An encoder rides on the end of a shaft and would turn with it if its spring arm were not held. This part holds the arm.
- It stands on the outer face of a 3 mm wall, 80 mm from the shaft's axis, where the wall has a 6.6 mm hole.
- The arm is 1.6 mm thick, with a 6.6 mm hole, and lies 55 mm from the wall's face.
- M6 x 10 screws are used at both ends.
- The encoder's drag is under 0.1 Nm, so about 1 N here. A hand may lean on it with 100 N during service.
- Closed housing, some flour dust.
- Two per machine, 60 a year.

The working load is next to nothing; the hand during service decides the size. With 100 N at the free end, 55 mm out, the foot sees 5.5 Nm. A 14 mm round bar with an M6 hole in it takes that with about 21 MPa.

So it is plain stainless 304 bar, cut to 55 mm, faced square and tapped at both ends. It needs no step, flat or flange, because each screw clamps its sheet against a flat end face, 13 mm across inside the chamfer.

The threads are 12 mm deep. The wall leaves 7 mm of the screw to engage and the arm 8.4 mm, so neither screw reaches the bottom. The two holes do not meet, and solid bar remains between them.

CAD program (FreeCAD, mm):

```python
"""Encoder pillar."""

import FreeCAD as App
import Part
from FreeCAD import Vector
from math import radians, tan

INNER = 1000  # from the middle to each housing
WALL = 3
ENCODER_X = 1048
ENCODER_RING = 10
PILLAR_D = 14
PITCH = {3: 0.5, 4: 0.7, 5: 0.8, 6: 1, 8: 1.25, 10: 1.5, 16: 2}
Z = Vector(0, 0, 1)
OUTSIDE = INNER + WALL  # the face of a housing's wall that carries bearings and legs

PILLAR_LENGTH = ENCODER_X + ENCODER_RING - OUTSIDE


def tap_drill(d):
    return round(d - PITCH[d], 1)


def blind(point, along, d, thread):
    """A blind thread, drilled four pitches deeper."""
    return point, along, d, thread + round(4 * PITCH[d]), thread


PILLAR_HOLES = [blind(Vector(0, 0, 0), Z, 6, 12), blind(Vector(0, 0, PILLAR_LENGTH), -Z, 6, 12)]


def drill(shape, holes):
    """Drills and taps; a blind thread ends in the drill's point."""
    for point, along, d, depth, thread in holes:
        core = tap_drill(d) / 2
        shape = shape.cut(Part.makeCylinder(d / 2, thread, point, along))
        shape = shape.cut(Part.makeCylinder(core, depth, point, along))
        shape = shape.cut(Part.makeCone(core, 0, core / tan(radians(59)), point + along * depth, along))
    return shape


pillar = Part.makeCylinder(PILLAR_D / 2, PILLAR_LENGTH)
pillar = pillar.makeChamfer(0.5, [e for e in pillar.Edges if isinstance(e.Curve, Part.Circle)])
pillar = drill(pillar, PILLAR_HOLES).removeSplitter()

result = pillar
Part.show(result)
```
